- Closes the service window over the shoulder gear on a robot arm's right side, and completes the arm's outer shape there.
- Datum: shoulder axis and the arm's mid-plane. Angles run from the arm's rear toward the elbow.
- Seat on the arm: 96.2 mm out, under a gasket 0.8 mm thick when squeezed. Window Ø103. Toward the elbow the seat ends at a step of radius 76.5.
- Six M3 threads at radius 55: 34°, 169°, 214°, 259°, 304° and 349°.
- The neighbouring cover begins along a straight line 74.5 mm from the axis, toward the elbow.
- The arm's face lies 107 mm out at the axis and falls 10 mm in 310 toward the elbow. Its bevel runs from radius 57 at the face to radius 80, 20 mm deeper.
- Nothing behind the window stands beyond 86 mm.
- Knocks, oil mist and frequent removal; 300 a year.

The cover carries no working load, but it is the arm's widest point and gets hit first. It is cast in A356, then faced, drilled, tumbled and painted. A mould for plastic would be hard to repay at 300 a year.

Its outside continues the arm's face and bevel. The elbow side is cut straight at 73.5 mm, which leaves 1 mm to the next cover; a 0.5 mm gap runs along the round step. The upright rim has 3° of draft.

Behind, a core forms an egg-shaped pocket with a flat floor 101 mm out. Its narrow end points toward the elbow, into the wide gap between the arm's six threads, and holds the boss of a seventh screw. A shallow dish in the outer face has its floor at 105 mm, so 4 mm of metal remains there.

The screws' heads sit in Ø6 counterbores on 6 mm of metal, or 5 mm at the seventh, about level with the outer face or below it, so they hardly catch. The seat is faced after casting, so the gasket lies flat, but the arm's six threads alone wouldn't squeeze it evenly. Toward the elbow the nearest two stand 102 mm apart, and the gasket runs about 50 mm outside the line between them, so oil mist could creep in there. A seventh M3 screw at 101.5° and radius 62 brings that down to about 25 mm. The outer face is only 105 mm out there, and on 6 mm of metal the 3 mm head would stand 1 mm proud. The screw's boss is 10 mm wide at its root and runs into the pocket's wall, so the core has no thin edges beside it. The arm's designer is asked for a seventh M3 thread at that place, like the other six, and the gasket's designer for a Ø3.4 hole.

CAD program (CadQuery, mm):

```python
"""Right shoulder cover."""

import math
import cadquery as cq

ARM_LENGTH = 310
STOCK, DRAFT = 2, 1.2  # machining stock, degrees of draft
SEAM = 0.5  # gap round a cover
CLEAR = {3: 3.4, 4: 4.5, 5: 5.5}


def polar(r, angle):
    return (r * math.cos(math.radians(angle)), r * math.sin(math.radians(angle)))


def narrowed(height, draft):
    """How far a drafted wall leans in over a height."""
    return height * math.tan(math.radians(draft))


def oblong(length, width, r):
    return cq.Sketch().rect(length, width).vertices().fillet(r)


ARM_HALF = 107
ARM_HALF_ELBOW = 97
ARM_REACH = ARM_HALF + 9  # clear of the arm's face; the cut from its skin ends here
ARM_SKIN = [(20, 80, 69, 2200, 355), (0, 57, 42, 950, 450)]  # the bevel round the side face
ARM_CREASE = 8  # radius on the edge of the bevel
SHOULDER_SEAM_R, SHOULDER_SEAT, SHOULDER_OPENING = 76.5, 97, 102
BELT_SEAM = 74
DISH_R, DISH_FLOOR, DISH_BANK = 42, 105, 11
SHOULDER_AXIS = 11.5


def arm_outline(depth, r0, r1, front, back):
    """The side view (x, z): rounds about J2 and J3, a bowed front and a hollow back.

    It lies so far under the arm's side face, which leans in toward the elbow.
    """
    plane = cq.Plane((0, ARM_HALF - depth, 0), (1, 0, 0), (0, -ARM_LENGTH, -(ARM_HALF - ARM_HALF_ELBOW)))
    j2, j3 = cq.Vector(0, 0, 0), cq.Vector(0, ARM_LENGTH, 0)

    def centre(a, b):
        z = (a * a - b * b + ARM_LENGTH ** 2) / (2 * ARM_LENGTH)
        return cq.Vector(math.sqrt(a * a - z * z), z, 0)

    def middle(c, r, p, q):
        return c + ((p + q) * 0.5 - c).normalized() * r

    f, b = centre(front - r0, front - r1), centre(back + r0, back + r1)
    b0, b1 = j2 + (b - j2).normalized() * r0, j3 + (b - j3).normalized() * r1
    f0, f1 = j2 - (f - j2).normalized() * r0, j3 - (f - j3).normalized() * r1
    return (
        cq.Workplane(plane)
        .moveTo(f0.x, f0.y)
        .threePointArc((0, -r0), b0)
        .threePointArc(middle(b, back, b0, b1), b1)
        .threePointArc((0, ARM_LENGTH + r1), f1)
        .threePointArc(middle(f, front, f1, f0), f0)
        .close()
        .val()
    )


COVER_WALL, COVER_SPOT, COVER_DRAFT = 4, 6, 3
SHOULDER_HEAD = 6
TIP_SCREW_R, TIP_HEAD, TIP_BOSS = 62, 5, 10  # the seventh screw, in the pocket's narrow end: radius, metal under its head, width of its boss


def level(y, along=0):
    """A workplane that looks outward at y; its x points up the arm, and its origin is so far along it."""
    x, z = polar(1, 90 + SHOULDER_AXIS)
    return cq.Workplane(cq.Plane((along * x, y, along * z), (x, 0, z), (0, 1, 0)))


def region(y):
    """The cover's seam: a round, cut off straight at the belt cover."""
    shrink = narrowed(y - SHOULDER_SEAT - 0.5, COVER_DRAFT)
    r, top = SHOULDER_SEAM_R - SEAM - shrink, BELT_SEAM - SEAM - shrink
    half = math.sqrt(r * r - top * top)
    return (
        cq.Workplane("ZX", origin=(0, y, 0))
        .moveTo(top, half)
        .threePointArc((-r, 0), (top, -half))
        .close()
        .val()
    )


def egg(y, shrink=0):
    """The pocket's outline, an egg that points up the arm."""
    big, small, apart = SHOULDER_OPENING / 2 - 1, 36, 31
    swing = math.degrees(math.acos((big - small) / apart))
    big, small = big - shrink, small - shrink
    (bu, bv), (su, sv) = polar(big, swing), polar(small, swing)
    return (
        level(y)
        .moveTo(bu, bv)
        .threePointArc((-big, 0), (bu, -bv))
        .lineTo(apart + su, -sv)
        .threePointArc((apart + small, 0), (apart + su, sv))
        .close()
        .val()
    )


# The arm's skin over the seat and inside the seam, with a narrow upright rim
skin = (
    cq.Workplane(obj=cq.Solid.makeLoft([arm_outline(*row) for row in ARM_SKIN], True))
    .faces(">Y").edges().fillet(ARM_CREASE)
)
inside = cq.Solid.makeLoft([region(SHOULDER_SEAT + 0.5), region(ARM_REACH)], True)
body = skin.intersect(cq.Workplane(obj=inside))
rim = cq.Solid.extrudeLinear(body.faces("<Y").val(), cq.Vector(0, -0.5, 0))
body = body.union(cq.Workplane(obj=rim))

# The dish, open up the arm
grow = DISH_BANK + 1
length = DISH_R + 130
dish = (
    level(DISH_FLOOR, (130 - DISH_R) / 2)
    .placeSketch(
        oblong(length, 2 * DISH_R, DISH_R - 0.1),
        oblong(length + 2 * grow, 2 * (DISH_R + grow), DISH_R + grow - 0.1).moved(cq.Location((0, 0, 5))),
    )
    .loft()
)

# A hollow from under the seat, with a rounded floor
floor = DISH_FLOOR - COVER_WALL
mouth = SHOULDER_SEAT - STOCK - 1
hollow = cq.Solid.makeLoft([egg(mouth), egg(floor, narrowed(floor - mouth, 12))], True)
pocket = cq.Workplane(obj=hollow).faces(">Y").edges().fillet(2.5)

# The seventh screw's boss runs into the pocket's wall
boss_end = SHOULDER_SEAT - STOCK - 2
boss_height = floor + 1 - boss_end
boss_start = TIP_SCREW_R - TIP_BOSS / 2
boss_length = 80 - boss_start
shrink = narrowed(boss_height, DRAFT)
boss = (
    level(boss_end, boss_start + boss_length / 2)
    .placeSketch(
        oblong(boss_length - 2 * shrink, TIP_BOSS - 2 * shrink, TIP_BOSS / 2 - 0.1 - shrink),
        oblong(boss_length, TIP_BOSS, TIP_BOSS / 2 - 0.1).moved(cq.Location((0, 0, boss_height))),
    )
    .loft()
)
pocket = pocket.cut(boss)

# A counterbored hole for each M3 screw
screws = level(SHOULDER_SEAT).polarArray(55, 67.5, 225, 6).circle(CLEAR[3] / 2).extrude(14)
heads = level(SHOULDER_SEAT + SHOULDER_HEAD).polarArray(55, 67.5, 225, 6).circle(COVER_SPOT / 2).extrude(14 - SHOULDER_HEAD)
tip_screw = level(SHOULDER_SEAT, TIP_SCREW_R).circle(CLEAR[3] / 2).extrude(14)
tip_head = level(SHOULDER_SEAT + TIP_HEAD, TIP_SCREW_R).circle(COVER_SPOT / 2).extrude(14 - TIP_HEAD)

result = (
    body.cut(dish)
    .cut(pocket)
    .cut(heads)
    .cut(tip_head)
    .cut(screws)
    .cut(tip_screw)
)
```
